- Closes one of the four sprung posts that carry a mower's floating shell: guides the plunger, ends its lift and holds the rubber bellows.
- Datum: post axis and chassis face. The well below is 28 mm across; an O-ring 28 x 2 lies round its mouth in a step 32.8 mm across and 1.6 mm deep.
- Two 4.2 mm screws, 27 mm fore and aft, driven from above.
- Plunger: 14 mm stem ending at +17, where a 17 mm spring begins; 27 mm collar with its top at −16, free to rise 8 mm.
- Return spring, 19 mm outside, stands on the collar and needs its upper seat at +8.
- Bellows cuff: 34 mm bore, from +3 to +9; 39 mm free inside above it. It must not slip off in a lift, and air must pass in and out.
- Loads: 81 N upward if the mower's chassis hangs on one post; 11 N sideways at +74 in a collision.
- 120,000 a year.

Four jobs sit on one axis, so I stack them in one moulding of glass-filled nylon.

A 3 mm flange, 40 mm across, covers the O-ring's step and squeezes the ring to 1.6 mm. A sleeve reaches down to −8, where the plunger's collar lands after 8 mm. Inside, the spring's seat is at +8, and above it a 7 mm long bore guides the stem. The side load puts about 11 N x 94 mm / 31 mm = 33 N on that bore, only 0.3 MPa.

The 81 N lift leaves through two ears, 10 mm wide. At their root, 41 N x 7.6 mm over 15 mm³ gives 21 MPa.

The cuff sits on a 34 mm collar under a barb of 38 mm, which holds it down in a lift. Two flats, 32.6 mm apart, cut the barb away beside the screws for the screwdriver. Two gaps 3 mm wide split the collar and run out as grooves 1.5 mm deep under the cuff, so the bellows can breathe. The space under the barb needs two slides in the mould.

The model, in CadQuery:

```python
"""Post cap."""

import math
import cadquery as cq

SCREW = (4.2, 12, 3.35, 4.6, 9)
LIFT = 8
WELL_D = 28
CAP_EARS = 27
CAP_T = 3
STEM_D = 14
LIFT_SPRING = (19, 1, -16, 8)
BREATHER = (3, 1.5)  # two grooves under the bellows' cuff let its air in and out: width, depth
COLLAR_D = 34
BARB_D, BARB_FLATS = 38, 32.6  # the collar's barb holds the cuff down when the shell lifts; two flats leave room for the screwdriver
BARB_Z = (9.3, 9.9, 10.4, 14.5)  # its root, the two edges of its crest, and the top of its lead-in


def revolved(points):
    """A half section (radius, z) revolved about z."""
    return cq.Workplane("XZ").polyline(points).close().revolve(360, (0, 0, 0), (0, 1, 0))


def block(x0, x1, y0, y1, z0, z1, draft=0.0):
    """A block with its sizes at z0, which narrows toward z1."""
    length, width = abs(x1 - x0), abs(y1 - y0)
    grow = -abs(z1 - z0) * math.tan(math.radians(draft))
    return (
        cq.Workplane("XY", origin=((x0 + x1) / 2, (y0 + y1) / 2, z0))
        .rect(length, width)
        .workplane(offset=z1 - z0)
        .rect(length + 2 * grow, width + 2 * grow)
        .loft(ruled=True)
    )


seat, (root, under, over, tip) = LIFT_SPRING[3], BARB_Z
cap = (
    cq.Workplane("XY")
    .circle(20)
    .extrude(CAP_T)
    .union(cq.Workplane("XY").slot2D(2 * CAP_EARS + 10, 10, 90).extrude(CAP_T))
    .faces(">Z")
    .workplane(origin=(0, 0, 0))
    .hole(24)
    .pushPoints([(0, CAP_EARS), (0, -CAP_EARS)])
    .hole(SCREW[3])
)
stop = LIFT_SPRING[2] + LIFT
cap = cap.union(revolved([
    (10.6, stop),
    (WELL_D / 2 - 0.7, stop),
    (WELL_D / 2 - 0.2, 0),
    (12.8, 3),
    (12.6, seat + 2.5),
    (9.8, seat + 2.5),
    (9.6, seat + 7),
    (STEM_D / 2 + 0.25, seat + 7),
    (STEM_D / 2 + 0.15, seat),
    (10.2, seat),
]))
cap = cap.union(revolved([
    (COLLAR_D / 2 - 2, CAP_T),
    (COLLAR_D / 2 + 0.3, CAP_T),
    (COLLAR_D / 2 + 0.1, root),
    (BARB_D / 2, under),
    (BARB_D / 2 - 0.1, over),
    (COLLAR_D / 2 - 0.4, tip),
    (COLLAR_D / 2 - 1.8, tip),
]))
width, deep = BREATHER
for side in (1, -1):
    cap = cap.cut(block(-BARB_D / 2, BARB_D / 2, side * BARB_FLATS / 2, side * CAP_EARS, root, tip + 1, -1))
    cap = cap.cut(block(side * 13.5, side * 22, -width / 2, width / 2, CAP_T - deep, tip + 1, -1))

result = cap
```
